Top half of a folding quadcopter's fuselage. Datum: ground z = 0, centreline x = 0, nose toward -y.

- Lower half: seam at z = 56 ahead of y = -21, z = 19 behind y = -14; tail screws at x ±24.5, y 78.3.
- Four arms at x ±33.5, y ±85. Open, they lean 11° toward nose or tail; they fold 96.5° in along the flanks. A greased ring on each, 12.6 to 14.6 mm across, pushes up with as much as 57 N at z = 63.4 (front) or 24.6 (rear). A 3 mm pin with an M2.5 end pulls down equally.
- Battery: drops in between y = -31 and 50. Hooks catch upward at z = 48.6, x ±22.8 to ±23.45, y 16.5 to 26.5. Its flanks need air.
- Tray tongues, 12 wide, 1 thick, at y = -31.9 (top z 76.3) and 50.4 (80.6): hold them sideways, free lengthwise.
- Canopy screws: x ±15.5, y -97; x ±17, y -41.
- Satellite module: 28 mm square, hangs from the canopy through the deck, centred at x = 0, y = -68; its leads run on down.
- Nose bezel: its neck, 39 wide and 12.6 high, passes the front wall, centred at z = 60.
- The arms' wires enter the fuselage near y ±83, up to z = 60.7 (front) or 19.2 (rear).

Outdoor use, 0 to 40 °C. 60,000 a year.

The part is a large visible skin with many seats inside, so I mould it in ABS and paint it. Walls are 1.3 mm with 0.7° of draft; the core pulls downward.

Each arm's ring runs on a race of 12.5 to 14.8 mm, backed by crossed 1 mm ribs. The ring's face is 42.7 mm², so 57 N gives a mean of 1.3 MPa. Inside the race a 7 mm boss has a 3.2 mm hole, 5 deep, for a heat-set M2.5 insert, because the pin is screwed in and out at service and would wear a thread in plastic.

The battery opening leaves a lip on each flank, 16 mm long, with its underside at z = 48.6 and a sloped upper edge that pushes the hooks in. At each end of the opening two angled lugs take a tongue between them with 0.03 mm of play a side; nothing stops it lengthwise.

Eight slots in each flank, 1.8 mm wide, let air to the battery. Slides form them. Another slide, at the tail, forms the panel there, 0.2 mm deep, whose upper edge would otherwise lock in the cavity.

The model, in build123d:

```python
"""Upper shell."""

import math
from functools import cache
from itertools import pairwise
from build123d import *

WALL, RIB, DRAFT = 1.3, 1.0, 0.7
BOSS_D, PILOT_D, CLEAR_D = 3.8, 1.3, 1.9  # for 1.7 tapping screws
NOSE_Y = -108.5
TAIL_Y = 86.7
REAR_SEAM, FRONT_SEAM = 19, 56
SEAM = [(-130, FRONT_SEAM), (-21, FRONT_SEAM, 3), (-14, REAR_SEAM, 5), (120, REAR_SEAM)]
UPPER_PLAN = [(24.6, NOSE_Y - 0.45, 3), (28, -99.5), (24.3, -96), (25.5, -5, 900), (25, 48, 350), (21.8, TAIL_Y, 5.5)]
LOWER_PLAN = [(23.8, NOSE_Y + 0.45, 2.1), (27.1, -99.7), (23.3, -96.4), (25.5, 5, 900), (25, 48, 350), (21.8, TAIL_Y, 5.5)]
DECK_Z, DECK_SLOPE = 69.6, 0.11  # the sloping top of the nose, from its front edge
CROWN_Y, CROWN_Z, CROWN_ALONG, CROWN_ACROSS = 30, 82.6, 1100, 200  # the back: highest point and radii
VENT_PANEL, VENT_Y, VENT_PITCH, VENTS = (-6, 38, 25.5, 35), -2.2, 5.2, 8
TAIL_PANEL = (7.6, 26, 74)
BEZEL_Z = 60
NECK_HALF = 19.5
NECK_HIGH = 12.6
CANOPY_SCREWS = [(15.5, -97), (17, -41)]
PIVOT_X = 33.5
PIVOT_Y = 85
SWEEP = 11
FRONT_Z, REAR_Z = 48.8, 10  # undersides of the arms
CHEEK, HINGE_PLAY, SHOULDER_ROUND, SHOULDER_BEVEL, INNER_BEVEL = 5.8, 0.3, 6, 2.4, 1.2
FRONT_SHOULDER = [(19, -104.7), (44.8, -94.6), (44.8, -60), (35.5, -55), (33, -51), (33, -44), (27, -36), (26.8, -32.5), (19, -32.5)]
REAR_SHOULDER = [(11, 84), (25.5, 98.4), (45, 98.4), (45, 76), (40.5, 70), (31, 65), (30.5, 59.5), (26.6, 51), (11, 51)]
FRONT_TOP, FRONT_TOP_SLOPES, REAR_TOP = (44, -60, 70.6), (-0.24, 0.085), 31.6
TAIL_SCREW = (24.5, 78.3)
INSERT, INSERT_HOLE = (3.5, 4), (3.2, 5)  # heat-set: the knurl melts 0.15 into the wall
THRUST_RING = (12.6, 14.6)  # it runs in silicone grease, which PC and ABS bear
ARM_HALF = 6.3
ARM_HIGH = 14.3
BATTERY_SEAM = [(-31.3, 95), (-31, 72), (-7, 72, 5), (-3.5, 50, 5), (49, 50, 5), (50.2, 95)]
BUTTON_Y = 21.5
LIP_X = 22.8
LIP_Z = 48.6
TRAY_TONGUES, TRAY_TONGUE = [(-31.9, 76.3), (50.4, 80.6)], (6, 2.6, 0.03)  # y and top; half width, depth between the lugs and play a side


def lean(height, angle=DRAFT):
    return abs(height) * math.tan(math.radians(angle))


def rect(x0, x1, y0, y1, r=0):
    return [(x0, y0, r), (x1, y0, r), (x1, y1, r), (x0, y1, r)]


def whole(half):
    """A symmetric outline from its +x half."""
    return [*half, *((-c[0], *c[1:]) for c in reversed(half))]


def pairs(places):
    return [(side * x, y) for x, y in places for side in (1, -1)]


def both(*shapes):
    return [s for shape in shapes for s in (shape, shape.mirror(Plane.YZ))]


def cut(*shapes):
    add(list(shapes), mode=Mode.SUBTRACT)


def contour(corners, z, inset):
    """The lines and arcs round a polygon of (x, y, radius), with every side moved in by inset."""
    points = [Vector(c[0], c[1], z) for c in corners]
    way = math.copysign(1, sum(a.cross(b).Z for a, b in zip(points, points[1:] + points[:1])))
    ends = []
    for k, corner in enumerate(corners):
        come, go = (points[k] - points[k - 1]).normalized(), (points[(k + 1) % len(points)] - points[k]).normalized()
        turn = math.atan2(come.cross(go).Z, come.dot(go))
        inward = Vector(0, 0, way).cross(come + go).normalized()
        tip, bulge = points[k] + inward * (inset / math.cos(turn / 2)), math.copysign(1, turn * way)
        r = max(corner[2] - bulge * inset, 0.1) if len(corner) > 2 and corner[2] else 0
        run = r * math.tan(abs(turn) / 2)
        ends.append((tip - come * run, tip + inward * (bulge * r * (1 / math.cos(turn / 2) - 1)), tip + go * run, r))
    edges = []
    for (start, middle, end, r), following in zip(ends, ends[1:] + ends[:1]):
        if r:
            edges.append(Edge.make_three_point_arc(start, middle, end))
        edges.append(Edge.make_line(end, following[0]))
    return edges


def tapered(corners, *levels, at=Plane.XY):
    """A prism with draft and bevels: the outline, moved in by each level's (z, inset)."""
    rings = [contour(corners, z, inset) for z, inset in levels]
    faces = [Face(Wire(rings[0])), Face(Wire(rings[-1]))]
    for low, high in pairwise(rings):
        for a, b in zip(low, high):
            if a.geom_type == GeomType.LINE:
                faces.append(Face(Wire.make_polygon([a @ 0, a @ 1, b @ 1, b @ 0])))
            elif math.hypot(*tuple(a.arc_center - b.arc_center)[:2]) < 1e-5:
                faces.append(Face.revolve(Edge.make_line(a @ 0, b @ 0), math.degrees(a.length / a.radius), Axis(a.arc_center, (a % 0).cross(a % 0.5))))
            else:
                faces.append(Face.make_surface_from_curves(a, b))
    return Solid(Shell(faces)).transform_shape(at.reverse_transform)


def drafted(corners, small, large, inset=0, angle=DRAFT, at=Plane.XY):
    """A rib or pocket that has the outline at the level small, and opens toward the level large."""
    return tapered(corners, (small, inset), (large, inset - lean(large - small, angle)), at=at)


def across(corners, x0=-60, x1=60, inset=0):
    """A side view (y, z), run through along x."""
    return tapered(corners, (x0, inset), (x1, inset), at=Plane.YZ)


FRONT = Plane.XZ  # a front view (x, z); its levels are -y


def along(corners, y0=-130, y1=130, inset=0):
    """A front view (x, z), run through along y."""
    return tapered(corners, (-y0, inset), (-y1, inset), at=FRONT)


def block(x0, x1, y0, y1, z0, z1):
    return Solid.make_box(x1 - x0, y1 - y0, z1 - z0, Plane((x0, y0, z0)))


def rod(x, y, d, z0, z1, at=Plane.XY):
    return Solid.make_cylinder(d / 2, abs(z1 - z0), Plane(at.from_local_coords((x, y, min(z0, z1))), at.x_dir, at.z_dir))


def boss(x, y, d, small, large, angle=DRAFT, at=Plane.XY):
    """A round post or hole of diameter d at the level small, with draft toward the level large."""
    way = at.z_dir * math.copysign(1, large - small)
    return Solid.make_cone(d / 2, d / 2 + lean(large - small, angle), abs(large - small), Plane(at.from_local_coords((x, y, small)), at.x_dir, way))


def under(point, slope_x, slope_y):
    """All that lies below a sloping plane."""
    top = Plane(point, z_dir=(-slope_x, -slope_y, 1))
    return block(-300, 300, -300, 300, -200, 0).transform_shape(top.reverse_transform)


HINGES = {
    "front left": (Location((PIVOT_X, -PIVOT_Y, FRONT_Z), -SWEEP), 1),
    "front right": (Location((-PIVOT_X, -PIVOT_Y, FRONT_Z), 180 + SWEEP), -1),
    "rear left": (Location((PIVOT_X, PIVOT_Y, REAR_Z), SWEEP), -1),
    "rear right": (Location((-PIVOT_X, PIVOT_Y, REAR_Z), 180 - SWEEP), 1),
}


@cache
def below_seam():
    return across([*SEAM, (120, -30), (-130, -30)], -80, 80)


@cache
def upper_flanks(t=0):
    return tapered(whole(UPPER_PLAN), (REAR_SEAM - 4, t - lean(4)), (90, t + lean(90 - REAR_SEAM)))


def deck_z(y):
    return DECK_Z + DECK_SLOPE * (y - NOSE_Y)


def below_deck(t=0):
    return under((0, NOSE_Y, DECK_Z - t), 0, DECK_SLOPE)


@cache
def below_crown(t=0):
    """The back of the fuselage, curved both ways."""
    drop = CROWN_ACROSS - math.sqrt(CROWN_ACROSS**2 - 32**2)
    top = CROWN_Z - t
    with BuildPart() as crown:
        with BuildSketch(FRONT.offset(-CROWN_Y)):
            with BuildLine():
                ThreePointArc((-32, top - drop), (0, top), (32, top - drop))
                Polyline((32, top - drop), (32, 0), (-32, 0), (-32, top - drop))
            make_face()
        spine = Axis((0, CROWN_Y, CROWN_Z - CROWN_ALONG), (1, 0, 0))
        revolve(axis=spine, revolution_arc=9)
    return crown.part.rotate(spine, -4.5)


@cache
def upper_hull(t=0):
    with BuildPart() as hull:
        add(below_deck(t) & block(-40, 40, -120, 10, 0, 100))
        add(below_crown(t) & block(-40, 40, 10, 100, 0, 100))
        add(upper_flanks(t), mode=Mode.INTERSECT)
    return hull.part


@cache
def shoulder(front, upper, t=0):
    """The upper or lower half of a left shoulder, rounded at its closed end and bevelled along its outer side."""
    plan, seam, z = (FRONT_SHOULDER, FRONT_SEAM, FRONT_Z) if front else (REAR_SHOULDER, REAR_SEAM, REAR_Z)
    way = 1 if upper else -1
    with BuildPart() as half:
        add(tapered(plan, (seam - way * 2, t - lean(2)), (seam + way * 30, t + lean(30))))
        if not upper:
            cut(under((0, 0, z - HINGE_PLAY - CHEEK + t), 0, 0))
        elif front:
            add(under(Vector(FRONT_TOP) - (0, 0, t), *FRONT_TOP_SLOPES), mode=Mode.INTERSECT)
        else:
            add(under((0, 0, REAR_TOP - t), 0, 0), mode=Mode.INTERSECT)
        cheek = max(half.faces(), key=lambda f: way * f.normal_at().Z)
        fillet(max(cheek.edges(), key=lambda e: abs(e.center().Y)), SHOULDER_ROUND - t)
        outer_side = max(half.faces(), key=lambda f: f.center().X)
        cheek = max(half.faces(), key=lambda f: way * f.normal_at().Z)
        rim = [e for e in outer_side.edges() if way * (e.center().Z - seam) > 0 and abs(e.center().Y) > outer_side.center().Y * (-1 if front else 1) - 3]
        rim += [e for e in cheek.edges() if e.center().X > 28 and abs(e.center().Y) < 75 and e not in rim]
        chamfer(rim, SHOULDER_BEVEL - 0.6 * t)
        if not front:
            inner_side = min((f for f in half.faces() if f.center().Y > 86), key=lambda f: f.center().X)
            chamfer([e for e in inner_side.edges() if way * (e.center().Z - seam) > 0 and e.center().X > 12], INNER_BEVEL - 0.6 * t)
        if front and upper:
            add(below_deck(t), mode=Mode.INTERSECT)
    return half.part


def hinge_of(front):
    place, sense = HINGES["front left" if front else "rear left"]
    return place, sense, place.position.Y, place.position.Z


@cache
def arm_opening(front, upper):
    """The room in which a left arm swings. In the lower half, the face that ends it is the stop of the open arm."""
    place, sense, y, z = hinge_of(front)
    end = -35.5 if front else 54
    stop = [tuple((place * Pos(u, -sense * ARM_HALF)).position)[:2] for u in (3, 22)]
    plan = [*stop, (58, end), (12, end), (12, y)]
    floor, ceiling = z - HINGE_PLAY, z + ARM_HIGH + HINGE_PLAY
    seam = FRONT_SEAM if front else REAR_SEAM
    return drafted(plan, ceiling, seam - 3) if upper else drafted(plan, floor, seam + 3)


def shoulder_shell(front, upper):
    """A left half shoulder: a tray for a cheek, with the flank running on behind it."""
    seam = FRONT_SEAM if front else REAR_SEAM
    flank = drafted(whole(UPPER_PLAN if upper else LOWER_PLAN), seam + (-3 if upper else 3), seam + (30 if upper else -20), inset=-0.6 if front and not upper else -0.15)
    return shoulder(front, upper) - (shoulder(front, upper, WALL) - flank) - (arm_opening(front, upper) - flank)


def wire_notches(upper):
    """Ways for the arms' wires from the shoulders into the fuselage."""
    front, rear = rect(20, 26.5, -90, -79), rect(16.5, 26, 81.8, 88.5)
    if upper:
        return both(drafted(front, FRONT_Z + 13.5, FRONT_SEAM - 2), drafted(rear, REAR_Z + 13, REAR_SEAM - 2))
    return both(drafted(front, FRONT_Z + 2, FRONT_SEAM + 2), drafted(rear, REAR_Z + 0.5, REAR_SEAM + 2))


def bezel_notch(upper):
    plan = rect(-NECK_HALF - 0.1, NECK_HALF + 0.1, NOSE_Y - 3, NOSE_Y + 3)
    return drafted(plan, BEZEL_Z + (NECK_HIGH / 2 + 0.1) * (1 if upper else -1), FRONT_SEAM + (-2 if upper else 2))


def battery_room(inset=0):
    return across(BATTERY_SEAM, inset=inset)


def side_vents():
    y0, y1, z0, z1 = VENT_PANEL
    panel = drafted(rect(y0, y1, z0, z1, 2), 22, 28, at=Plane.YZ) - upper_flanks(0.3)
    return both(panel, *[drafted(rect(y - 0.9, y + 0.9, z0 + 1.8, z1 - 1.8, 0.6), 23, 27, at=Plane.YZ) for y in (VENT_Y + k * VENT_PITCH for k in range(VENTS))])


def tail_panel():
    half, z0, z1 = TAIL_PANEL
    return drafted(rect(-half, half, z0, z1, 6), -84, -89, at=FRONT) - upper_flanks(0.2)


def canopy_seats():
    return [(x, y, deck_z(y) - 3) for x, y in pairs(CANOPY_SCREWS)]


def canopy_sockets():
    return [boss(x, y, BOSS_D + 0.4, z, z + 6) for x, y, z in canopy_seats()]


def tray_lugs(y, top):
    """Two angles at an end of the battery opening, which take the tray's tongue between them and leave it free lengthwise."""
    half, deep, play = TRAY_TONGUE
    angle = [(0, -2), (8, -2), (8, RIB / 2), (RIB, RIB / 2), (RIB, 3), (0, 3)]
    lug = drafted([(half + play + u, y + math.copysign(1, y) * v) for u, v in angle], top - deep, top + 2, angle=0.5)
    return both((lug & upper_hull(WALL / 2)) - battery_room())


with BuildPart() as shell:
    add(upper_hull())
    add(both(shoulder_shell(True, True), shoulder_shell(False, True)))
    cut(upper_hull(WALL), below_seam(), battery_room(), bezel_notch(True), *wire_notches(True))
    # a lip on each flank for the battery's latches
    add(both(along([(LIP_X, LIP_Z), (24.4, LIP_Z), (24.4, 50), (LIP_X + 0.5, 50), (LIP_X, 49.4)], BUTTON_Y - 8, BUTTON_Y + 8)))
    add([lug for y, top in TRAY_TONGUES for lug in tray_lugs(y, top)])
    # bosses for the hinge pins' inserts, races for the arms' thrust rings, and bosses for the tail screws
    for front in (True, False):
        place, sense, y, z = hinge_of(front)
        face, inside = z + ARM_HIGH + HINGE_PLAY, shoulder(front, True, WALL / 2)
        race = boss(PIVOT_X, y, THRUST_RING[1] + 0.2, face, face + 12) - boss(PIVOT_X, y, THRUST_RING[0] - 0.4, face + 12, face)
        ribs = [drafted(outline, face + 1, face + 12) for outline in (rect(23.4, 46, y - RIB / 2, y + RIB / 2), rect(PIVOT_X - RIB / 2, PIVOT_X + RIB / 2, y - 7, y + 7))]
        add(both(*[feature & inside for feature in (boss(PIVOT_X, y, 2 * INSERT[0], face, face + 12), race, *ribs)]))
        cut(*both(rod(PIVOT_X, y, INSERT_HOLE[0], face - 1, face + INSERT_HOLE[1])))
    add(both(boss(*TAIL_SCREW, 4.2, REAR_SEAM, REAR_TOP - WALL / 2)))
    cut(*both(rod(*TAIL_SCREW, PILOT_D, REAR_SEAM, REAR_SEAM + 8)))
    # deck: an opening for the satellite module, and sockets for the canopy
    cut(block(-16, 16, -90, -47, 66, 85))
    add([boss(x, y, BOSS_D + 2.6, z - WALL, z + 5) & below_deck(WALL / 2) for x, y, z in canopy_seats()])
    cut(*canopy_sockets(), *[rod(x, y, CLEAR_D, z - 3, z) for x, y, z in canopy_seats()])
    cut(*side_vents(), tail_panel())

result = shell.part
```
